Each side of a robot's elbow ends in a bearing journal with screws and a nut in its face. These need a lid against dust and splashes.

- The journal's flange is 150 mm across and stands 6 mm proud of the arm's machined face. All screws and the nut lie below the flange's outer surface.
- The machined face round it is 182 mm across.
- The lid does not turn against the flange and carries no load beyond knocks and a cleaning jet.
- Nothing else stands near it outside, but no edge should catch a sleeve or a cable.
- It comes off only when the elbow's bearings are adjusted.
- Two per robot: 120 a year.

Every fastener is below the flange's surface, so the lid can be a shallow cup that grips the flange's rim. No screw holes are needed, and none can leak.

I turn it from S235. At 120 a year a moulding or pressing tool would not pay, and steel stands knocks and takes the robot's paint.

The recess is 149.92 mm across, 0.08 under the flange, and is pressed on. It is 10 mm deep, so the lid comes to rest on the arm's face with 4 mm of air above the flange. Nothing under the lid can hold it off its seat.

The outside is 180 mm, just within the machined face, which leaves a stiff ring 15 mm thick round the recess. The lid stands 17 mm high with a 7 mm top, and a 3 mm chamfer round its outer edge lets sleeves and cables slide off.

The lid must come off when the bearings are adjusted. The press fit holds it with some 5 kN (17 N/mm² on 5 mm of the flange's rim, at a friction of 0.12), and at a plain foot a tool would find only a 0.5 mm chamfer. So the foot of the ring has two slots for levers, opposite each other and open to the outside, each 12 mm wide, 4 mm high and 8 mm deep, with the round inner end that a 12 mm cutter leaves. That leaves 7 mm of ring between slot and recess, so the lid stays closed. Each lever lifts 2.5 kN about 8 mm from its fulcrum, which takes some 70 N at the end of a 300 mm handle. The slots lie under the edge and are low, so sleeves and cables still slide past.

The part in build123d (millimetres):

```python
"""Elbow cap. z counts outward from the middle of the elbow; the arm's machined face is at z = 180."""

import math
from collections import namedtuple
from build123d import *

LEAD = 1  # lead-in chamfers
Facing = namedtuple("Facing", "side circles top floor core", defaults=(0,))  # a raised face inside a belt round circles (u, v, r)
Pad = namedtuple("Pad", "side size top floor at")  # an oblong face with air all round
Seat = namedtuple("Seat", "side d top floor at core cored fit lead", defaults=((0, 0), 0, False, False, LEAD))  # core: the hole that is there
Spigot = namedtuple("Spigot", "side d outer top floor at", defaults=((0, 0),))
Slot = namedtuple("Slot", "side size top floor at")  # a keyway
Guide = namedtuple("Guide", "side d top floor at angle")  # a short slot for a dowel of that diameter; angle: the way in which the dowel is free
Holes = namedtuple("Holes", "side spots top d depth tap thread sink sunk ream point fine", defaults=(0, 0, 0, 0, False, 140, 0))  # fine: the pitch, if it is not coarse


def polar(r, angle, at=(0, 0)):
    return at[0] + r * math.cos(math.radians(angle)), at[1] + r * math.sin(math.radians(angle))


GUIDE_PLAY, GUIDE_RUN = 0.04, 1  # a dowel's slot: its play across, and its room to each end
EAR_FACE = 180
JOURNAL_FLANGE = 150
JOURNAL_SEAT = 170
CAP_D = 180
CAP_FACE = 197
WAY = {"X": Vector(1, 0, 0), "Y": Vector(0, 1, 0), "Z": Vector(0, 0, 1)}
CUT = Mode.SUBTRACT


def sign(side):
    return -1 if side[0] == "-" else 1


def point(axis, level, at=(0, 0)):
    return Vector({"X": (level, *at), "Y": (at[0], level, at[1]), "Z": (*at, level)}[axis[-1]])


def sheet(axis, level):
    """The sketch plane square to an axis."""
    return {"X": Plane.YZ.offset(level), "Y": Plane.XZ.offset(-level), "Z": Plane.XY.offset(level)}[axis[-1]]


def toward(side, level=0, at=(0, 0), turn=0):
    """The place at which a piece's own z points to that side; its x lies at the angle turn in the sketch plane."""
    return Plane(point(side, level, at), x_dir=point(side, 0, polar(1, turn)), z_dir=WAY[side[-1]] * sign(side)).location


def outline(corners):
    """A sketch through corners (u, v), or (u, v, radius) where they are rounded."""
    with BuildSketch(mode=Mode.PRIVATE) as sketch:
        Polygon(*[c[:2] for c in corners], align=None)
        for u, v, *radius in corners:
            if radius:
                fillet(sketch.vertices().sort_by_distance((u, v, 0))[0], radius[0])
    return sketch.sketch


def tangents(circles):
    """The straight runs of a belt that goes anticlockwise round circles (u, v, r)."""
    runs = []
    for (u0, v0, r0), (u1, v1, r1) in zip(circles, [*circles[1:], circles[0]]):
        angle = math.degrees(math.atan2(v1 - v0, u1 - u0) - math.acos((r0 - r1) / math.hypot(u1 - u0, v1 - v0)))
        runs.append((polar(r0, angle, (u0, v0)), polar(r1, angle, (u1, v1))))
    return runs


def belt(*circles):
    """The sketch that a belt round these circles encloses."""
    with BuildSketch(mode=Mode.PRIVATE) as sketch:
        if len(circles) == 1:
            with Locations(circles[0][:2]):
                Circle(circles[0][2])
        else:
            runs = tangents(circles)
            with BuildLine():
                for (a, b), (c, _) in zip(runs, [*runs[1:], runs[0]]):
                    Line(a, b)
                    TangentArc(b, c, tangent=Vector(b) - Vector(a))
            make_face()
    return sketch.sketch


def oblong(u0, u1, v0, v1, radius=0):
    return outline([(u, v, radius) if radius else (u, v) for u, v in ((u0, v0), (u1, v0), (u1, v1), (u0, v1))])


def slab(axis, shape, start, end, edge=0, draft=0, mode=Mode.ADD):
    """Extrudes a sketch from level to level; draft narrows it toward the end, and edge rounds it there."""
    way = WAY[axis] * math.copysign(1, end - start)
    with BuildPart(mode=Mode.PRIVATE) as prism:
        face = sheet(axis, start) * shape.face()
        extrude(face if face.normal_at().dot(way) > 0 else -face, abs(end - start), taper=draft)
        if edge:
            fillet(prism.faces().sort_by(Axis((0, 0, 0), way))[-1].edges(), edge)
    add(prism.part, mode=mode)


def revolved(profile):
    """The solid of a profile (r, level) turned about z."""
    with BuildPart(mode=Mode.PRIVATE) as solid:
        revolve(Plane.XZ * outline(profile).face(), Axis.Z)
    return solid.part


def spun(side, profile, at=(0, 0), mode=Mode.ADD):
    add(revolved(profile).moved(toward(side, 0, at, 200)), mode=mode)


def broken(profile, size=0.5):
    """The profile (r, level) with its outside corners chamfered."""
    turn = lambda a, b, c: (b - a).cross(c - b).Z
    points = [Vector(p) for p in profile]
    around = sum(a.cross(b).Z for a, b in zip(points, [*points[1:], points[0]]))
    out = []
    for a, b, c in zip([points[-1], *points], points, [*points[1:], points[0]]):
        square = abs((b - a).dot(c - b)) < 1e-6 and min((b - a).length, (c - b).length) > 2 * size
        if b.X > 0 and square and turn(a, b, c) * around > 0:
            out += [b + (a - b).normalized() * size, b + (c - b).normalized() * size]
        else:
            out.append(b)
    return [(round(p.X, 4), round(p.Y, 4)) for p in out]


def bush(bore, outside, start, end):
    return [(bore / 2, start), (outside / 2, start), (outside / 2, end), (bore / 2, end)]


def tool_room(cut):
    """What one machined feature takes away."""
    up, depth = sign(cut.side), 0 if isinstance(cut, Holes) else abs(cut.top - cut.floor)
    if isinstance(cut, Holes):
        r, tip = cut.d / 2, cut.d / 2 / math.tan(math.radians(cut.point / 2))
        steps = [(cut.sink / 2, -cut.sunk)] * bool(cut.sink) + [(cut.tap / 2, -cut.thread)] * bool(cut.tap) + [(r, -cut.depth)]
        profile, level = [(0, 0)], 0
        for radius, floor in steps:
            profile, level = [*profile, (radius, level), (radius, floor)], floor
        hole = revolved([*profile, (0, level - tip)])
        return [hole.moved(toward(cut.side, cut.top, at, 200)) for at in cut.spots]
    with BuildPart(mode=Mode.PRIVATE) as room:
        if isinstance(cut, Facing):
            slab(cut.side[-1], belt(*((u, v, r + 2) for u, v, r in cut.circles)), cut.floor, cut.top + up)
        elif isinstance(cut, Guide):
            slab(cut.side[-1], belt(*((*polar(way * GUIDE_RUN, cut.angle, cut.at), (cut.d + GUIDE_PLAY) / 2) for way in (-1, 1))), cut.floor, cut.top + up)
        elif isinstance(cut, (Pad, Slot)):
            (u, v), (w, h) = cut.at, cut.size
            run = [(u + way * (w - min(w, h)) / 2, v + way * (h - min(w, h)) / 2, min(w, h) / 2) for way in (-1, 1)]
            shape = belt(*run) if isinstance(cut, Slot) else oblong(u - w / 2 - 2, u + w / 2 + 2, v - h / 2 - 2, v + h / 2 + 2)
            slab(cut.side[-1], shape, cut.floor, cut.top + up)
        else:
            r = cut.d / 2
            if isinstance(cut, Spigot):
                profile = [(r, -depth), (cut.outer / 2, -depth), (cut.outer / 2, 4), (r - LEAD, 4), (r - LEAD, 0), (r, -LEAD)]
            elif isinstance(cut, Seat) and cut.fit and cut.lead:
                profile = [(0, -depth), (r, -depth), (r, -cut.lead), (r + cut.lead, 0), (0, 0)]
            else:
                profile = bush(0, cut.d, -depth, 0)
            add(revolved(profile).moved(toward(cut.side, cut.top, cut.at, 200)))
    return [room.part]


def machine(cuts):
    if cuts:
        add([room for cut in cuts for room in tool_room(cut)], mode=CUT)


def steps(*stages):
    """Part of a profile from (diameter, first level, last level), one stage after the other."""
    return [(d / 2, level) for d, *levels in stages for level in levels]


JOURNAL_TOP = JOURNAL_SEAT + 16
ELBOW_CAP = broken([*steps((JOURNAL_FLANGE - 0.08, JOURNAL_TOP + 4, EAR_FACE), (CAP_D, EAR_FACE, CAP_FACE - 3)), (CAP_D / 2 - 3, CAP_FACE), (0, CAP_FACE), (0, JOURNAL_TOP + 4)])
profile = ELBOW_CAP
LEVER_WIDTH, LEVER_HEIGHT, LEVER_DEPTH = 12, 4, 8  # two slots at the foot, for levering the lid off
cuts = [Slot("-Z", (2 * LEVER_DEPTH, LEVER_WIDTH), EAR_FACE, EAR_FACE + LEVER_HEIGHT, (way * CAP_D / 2, 0)) for way in (-1, 1)]

with BuildPart() as piece:
    spun("Z", profile)
    machine(cuts)

result = piece.part
```
